- Job: cover the gripper drive and two circuit boards in the wrist of a wafer robot's hand. 300 a year; clean-room air; no moulds; three-axis mills.
- Datum: wrist axis, top of the base plate; x forward.
- Room on the base plate below: round end of radius 35, then 154 wide from x 24.5 to x 94. Two 3 mm dowels stand 3 proud at (62, ±73.5). M3 screws rise through it at (28, ±72.5) and (89.5, ±72.5).
- Flat two-piece cover on top, underside at z 18.5, sides spreading 7° each; M2.5 screws at (0, ±32), (46, ±37.5), (90.5, ±43).
- Through the open top: arm screws with 7 mm heads at radius 27, ±80° and ±116°.
- A guide block, 44 wide and 13 high, fills the front wall from x 78 to 94.
- Five press-in light pipes, 3 mm, reach 9.5 down and end 3.5 above the plate: (46, 52, 58; -61.5) and (46, 52; 61.5). A trimmer at (61.5, 61.5) needs a screwdriver.
- It carries only itself and the cover.

With no mould allowed, I mill the housing from 6061 and anodise it black. It is hollowed from below, then turned over for the top.

The light pipes set the shoulders: 3.5 + 9.5 = 13 mm high. The middle rises to 18.5 mm to meet the cover. Between the two, a facet on each side falls away at 11°; on a three-axis mill these are cut on an angle plate.

Walls are 3 mm and the shoulder roof is 2 mm, since the part carries almost nothing. The service opening has a radius of 31.5 mm. A 7 mm screw head at radius 27 passes the nearest cover-screw boss by 0.7 mm.

The gate for the guide block has 0.2 mm of play on each side and above. A bridge 5.3 mm high and 3.5 mm thick closes the front over it.

Four blind M3 threads take screws from below. The dowel holes are 3.1 mm, loose enough for the housing to drop on.

The model, in CadQuery:

```python
"""Wrist housing."""

import math
import cadquery as cq

PITCH = {1.6: 0.35, 2: 0.4, 2.5: 0.45, 3: 0.5, 4: 0.7, 5: 0.8, 6: 1, 8: 1}  # M8 is fine
FLANGE_T = 4
LEVEL_GAP = 0.5
BASE_Z = FLANGE_T + LEVEL_GAP
WRIST_R = 35
COVER_SPREAD, FLARE, WING_RAKE = (math.radians(angle) for angle in (7, 28, 16))
WING_X, WING_Y = 24.5, 77
HUMP_Y = 54  # half width of the raised middle
FRONT_X = 94
BASE_T = 8
DECK = BASE_Z + BASE_T
WING_TOP, HOUSING_TOP = 25.5, 31
FACET_SLOPE, FACET_LAND = math.radians(11), 0.3
WALL, ROOF, RIM = 3, 2, 3.5
OUTER_R = 1.5
INNER_R = 5.5  # inside corners of the outline, for a cutter of 10
POCKET_R = 3.5
COVER_SCREW = 2.5
COVER_BOSS_R, HOUSING_BOSS_R = 3, 4
COVER_THREAD_L, HOUSING_THREAD_L = 4.7, 7
HOUSING_DOWEL_D = 3
HOUSING_DOWEL_DEPTH = 5
HOUSING_DOWEL_PLAY = 0.1


def both_sides(*spots):
    return [(x, side * y) for x, y in spots for side in (1, -1)]


WRIST_COVER_SCREWS = both_sides((0, 32))
FRONT_COVER_SCREWS = both_sides((46, 37.5), (90.5, 43))
COVER_SCREWS = WRIST_COVER_SCREWS + FRONT_COVER_SCREWS
HOUSING_SCREWS = both_sides((28, 72.5), (89.5, 72.5))
HOUSING_DOWELS = both_sides((62, 73.5))
BOARD_X, BOARD_Y = 52, 53.5
INTERFACE_LAMPS, AMPLIFIER_LAMPS, TRIMMER_X, LAMP_Y = (-6, 0, 6), (-6, 0), 9.5, 8  # one row on each board
LIGHT_PIPES = [(BOARD_X + x, side * (BOARD_Y + LAMP_Y)) for side, row in ((-1, INTERFACE_LAMPS), (1, AMPLIFIER_LAMPS)) for x in row]
LIGHT_PIPE_D = 3
TRIMMER_HOLE, TRIMMER_HOLE_D = (BOARD_X + TRIMMER_X, BOARD_Y + LAMP_Y), 3.5
GUIDE_L, GUIDE_W, GUIDE_H, GUIDE_PLAY = 16, 44, 13, 0.2
GUIDE_X = FRONT_X - GUIDE_L


def symmetric(*half):
    """A polygon's corners, anticlockwise, from those on the left listed rear to front."""
    return [(x, -y) for x, y in half] + list(reversed(half))


def round_ended(radius, *half):
    """A symmetric profile whose rear is an arc about the wrist axis."""
    first, *others = symmetric(*half)
    profile = cq.Workplane("XY").moveTo(*others[-1]).threePointArc((-radius, 0), first)
    for corner in others[:-1]:
        profile = profile.lineTo(*corner)
    return profile.close()


def fillet_uprights(body, radius, spots, distance=0):
    """Round the vertical edges that stand at this distance from any of the spots."""

    def chosen(edge):
        middle = edge.Center()
        return any(abs(math.hypot(middle.x - x, middle.y - y) - distance) < 1e-3 for x, y in spots)

    return body.edges("|Z").filter(chosen).fillet(radius)


def leave_bosses(room, spots, radius, depth):
    """Keep bosses clear of a pocket and round the corners where they meet its walls."""
    for x, y in spots:
        boss = cq.Workplane(cq.Plane((x, y, 0), (0, y, 0), (0, 0, 1))).circle(radius).extrude(depth)
        room = room.cut(boss)
    return fillet_uprights(room, POCKET_R, spots, radius)


def blind_threads(body, plane, spots, size, depth):
    body = body.copyWorkplane(plane).pushPoints(spots).hole(size, depth)
    return body.copyWorkplane(plane).pushPoints(spots).hole(size - PITCH[size], depth + 3 * PITCH[size])


TANGENT = (-WRIST_R * math.sin(COVER_SPREAD), WRIST_R * math.cos(COVER_SPREAD))
NECK_Y = WRIST_R / math.cos(COVER_SPREAD)  # the flare begins abreast of the wrist axis


def wrist_body(amount, shoulders=True):
    """The round end and its flare, which meets the shoulders or runs on as the raised middle."""
    flare, rake = math.tan(FLARE), math.tan(WING_RAKE)
    root_x = (WING_X - (WING_Y - NECK_Y) * rake) / (1 - flare * rake)
    inner = [(0, NECK_Y)]
    if shoulders:
        inner.append((root_x, NECK_Y + root_x * flare))
        outer = [(WING_X, WING_Y), (FRONT_X, WING_Y)]
    else:
        outer = [((HUMP_Y - NECK_Y) / flare, HUMP_Y), (FRONT_X, HUMP_Y)]
    body = round_ended(WRIST_R, TANGENT, *inner, *outer).extrude(amount)
    body = fillet_uprights(body, INNER_R, both_sides(*inner))
    return fillet_uprights(body, OUTER_R, both_sides(*outer))


def room_body(amount):
    room = (
        wrist_body(amount)
        .faces(">Z")
        .wires()
        .toPending()
        .offset2D(-WALL)
        .extrude(-amount, combine=False)
    )
    return leave_bosses(room, HOUSING_SCREWS + HOUSING_DOWELS, HOUSING_BOSS_R, amount)


def opening_body(amount):
    """The service opening under the cover."""
    opening = round_ended(WRIST_R - RIM, (0, WRIST_R - RIM), COVER_SCREWS[-2]).extrude(amount)
    return leave_bosses(opening, COVER_SCREWS, COVER_BOSS_R, amount)


def facet_plane(side):
    """The housing's facets fall away from the cover's edges."""
    return cq.Plane(
        origin=(0, side * (NECK_Y + FACET_LAND), HOUSING_TOP - DECK),
        xDir=(math.cos(COVER_SPREAD), side * math.sin(COVER_SPREAD), 0),
        normal=(
            -math.sin(COVER_SPREAD) * math.sin(FACET_SLOPE),
            side * math.cos(COVER_SPREAD) * math.sin(FACET_SLOPE),
            math.cos(FACET_SLOPE),
        ),
    )


height, wing = HOUSING_TOP - DECK, WING_TOP - DECK
top = cq.Workplane("XY", origin=(0, 0, height))
underside = cq.Workplane(cq.Plane((0, 0, 0), (1, 0, 0), (0, 0, -1)))

housing = wrist_body(height, shoulders=False)
for side in (1, -1):
    housing = housing.cut(cq.Workplane(facet_plane(side)).rect(300, 300).extrude(30))
housing = housing.union(wrist_body(wing))
housing = housing.cut(room_body(wing - ROOF))
housing = housing.cut(opening_body(height))

# the guide block fills this gate in the front wall
gate = cq.Workplane("XY", origin=(GUIDE_X, 0, 0)).box(
    GUIDE_L, GUIDE_W + 2 * GUIDE_PLAY, GUIDE_H + GUIDE_PLAY, centered=(False, True, False)
)
housing = housing.cut(gate)

housing = housing.copyWorkplane(top).pushPoints(LIGHT_PIPES).hole(LIGHT_PIPE_D)
housing = housing.copyWorkplane(top).pushPoints([TRIMMER_HOLE]).hole(TRIMMER_HOLE_D)
housing = blind_threads(housing, top, COVER_SCREWS, COVER_SCREW, COVER_THREAD_L)
housing = blind_threads(housing, underside, HOUSING_SCREWS, 3, HOUSING_THREAD_L)
housing = (
    housing.copyWorkplane(underside)
    .pushPoints(HOUSING_DOWELS)
    .hole(HOUSING_DOWEL_D + HOUSING_DOWEL_PLAY, HOUSING_DOWEL_DEPTH)
)

result = housing
```
